This insulating body takes a live 20 mm rod at 12 kV, with 75 kV impulses, through an 80 mm hole in a circuit breaker's earthed tank; 4,000 are needed a year. From the wall's outer face the rod runs straight to a knee 65 mm out and then leans 37 degrees, while inside the tank the next part stands 71 mm from that face; a 92 x 5 mm O-ring seals gas at up to 0.2 bar against the wall, and a clamp ring of 96 mm bore, with a 122 mm skirt and two 4 mm ribs, stops 18.8 mm above the wall and presses through a 6 mm rubber pad. Before clamping, the body must float 2 mm each way; afterwards the line pulls down with 250 N, 312 mm out and 140 mm aside, and a silicone sleeve moulded over the leaning part provides the outdoor creepage.

Epoxy gelled under pressure round the conductor leaves no air gap beside the live rod, and follows its knee.

- Stub: 75 mm across, so it floats 2.5 mm in the wall's hole and leaves at least 24.5 mm of resin round the rod. It ends 68 mm inside. Six grooves of 3 mm radius add 6 x 3.4 = 20 mm of surface path.
- Collar: 116 x 14 mm, inside the ring's skirt. The pad is squeezed from 6 to 4.8 mm. A 3.9 mm groove squeezes the O-ring by 1.1 mm.
- Keyways: the pull acts 140 mm off the axis, so 35 N m tries to turn the body. Two 5 mm keyways take the ring's ribs.
- Root: 92 mm, to pass the ring's bore.
- Leaning core: it tapers from 54 to 38 mm as the bending falls. The resin alone would see about 4 MPa at either end.

The model, in build123d:

```python
"""Angled bushing. z runs outward from the breaker's middle: the wall's outer face lies at z = 250, the knee at z = 315, and the body leans toward +x."""

from build123d import *

TANK_X = 250
ROD_D, ROD_END = 20, 140  # inner end
STUB_R = 37.5
STUB_GAP = 5
COLLAR_R, COLLAR_T = 58, 14
KEYWAY_R = 54
KEYWAY_W = 5
ROOT_R, NECK_R, TIP_R, SKIN = 46, 30, 22, 3
KNEE_X, SPLAY = 315, 37
ANGLED_SHEDS = (28, 38, 25.5, 194)  # the silicone sleeve's start, first shed, shed pitch and end; places are from the knee
CASE_X = 177


def outline(*points, plane=Plane.XY):
    with BuildSketch(plane) as sketch:
        with BuildLine():
            Polyline(*points, close=True)
        make_face()
    return sketch.sketch


def half_section(*points):
    """Radius and height, to be revolved about z."""
    return outline(*points, plane=Plane.XZ)


def stepped(start, *steps, bore=0):
    """Half section of a turned piece: from start, each step is a diameter and where it ends."""
    points, z = [(bore / 2, start)], start
    for d, end in steps:
        points += [(d / 2, z), (d / 2, end)]
        z = end
    return half_section(*points, (bore / 2, z))


def discs(d, points=((0, 0),), plane=Plane.XY):
    with BuildSketch(plane) as sketch:
        with Locations(*points):
            Circle(d / 2)
    return sketch.sketch


def level(z):
    return Plane.XY.offset(z)


def past_knee(distance):
    return Plane((0, 0, KNEE_X)).rotated((0, SPLAY, 0)).offset(distance)


def keyways(plane=Plane.XY):
    with BuildSketch(plane) as sketch:
        with PolarLocations(KEYWAY_R + KEYWAY_W, 2):
            RectangleRounded(2 * KEYWAY_W, KEYWAY_W, 1)
    return sketch.sketch


def bushing_root(end):
    """Ribbed stub inside the tank, collar with its O-ring groove and keyways, and the root outside."""
    stub = CASE_X + STUB_GAP
    revolve(stepped(stub, (2 * STUB_R, TANK_X), (2 * COLLAR_R, TANK_X + COLLAR_T), (2 * ROOT_R, end)), Axis.Z)
    with Locations(*[(0, 0, stub + 8 + 10 * k) for k in range(6)]):
        Torus(STUB_R, 3, mode=Mode.SUBTRACT)
    revolve(stepped(TANK_X, (102, TANK_X + 3.9), bore=88.8), Axis.Z, mode=Mode.SUBTRACT)
    extrude(keyways(level(TANK_X)), COLLAR_T, mode=Mode.SUBTRACT)


def core_section(neck, tip):
    return half_section((0, neck), (NECK_R - SKIN, neck), (TIP_R - SKIN, tip), (0, tip))


def bent_rod(end):
    """The angled conductor's round part, to so far past the knee."""
    out = past_knee(end).origin
    with BuildPart() as rod:
        with BuildLine(Plane.XZ) as path:
            FilletPolyline((0, ROD_END), (0, KNEE_X), (out.X, out.Z), radius=50)
        sweep(discs(ROD_D, plane=level(ROD_END)), path.line)
    return rod.part


neck, _, _, tip = ANGLED_SHEDS
start = KNEE_X - 28
with BuildPart() as bushing:
    bushing_root(start)
    elbow = Plane((3, 0, KNEE_X - 2)).rotated((0, SPLAY / 2, 0))
    loft([discs(2 * ROOT_R, plane=level(start)), discs(80, plane=elbow), discs(2 * NECK_R, plane=past_knee(neck))])
    revolve(past_knee(0).location * core_section(neck, tip), Axis(past_knee(0).origin, past_knee(0).z_dir))
    add(bent_rod(tip + 10), mode=Mode.SUBTRACT)

result = bushing.part
```
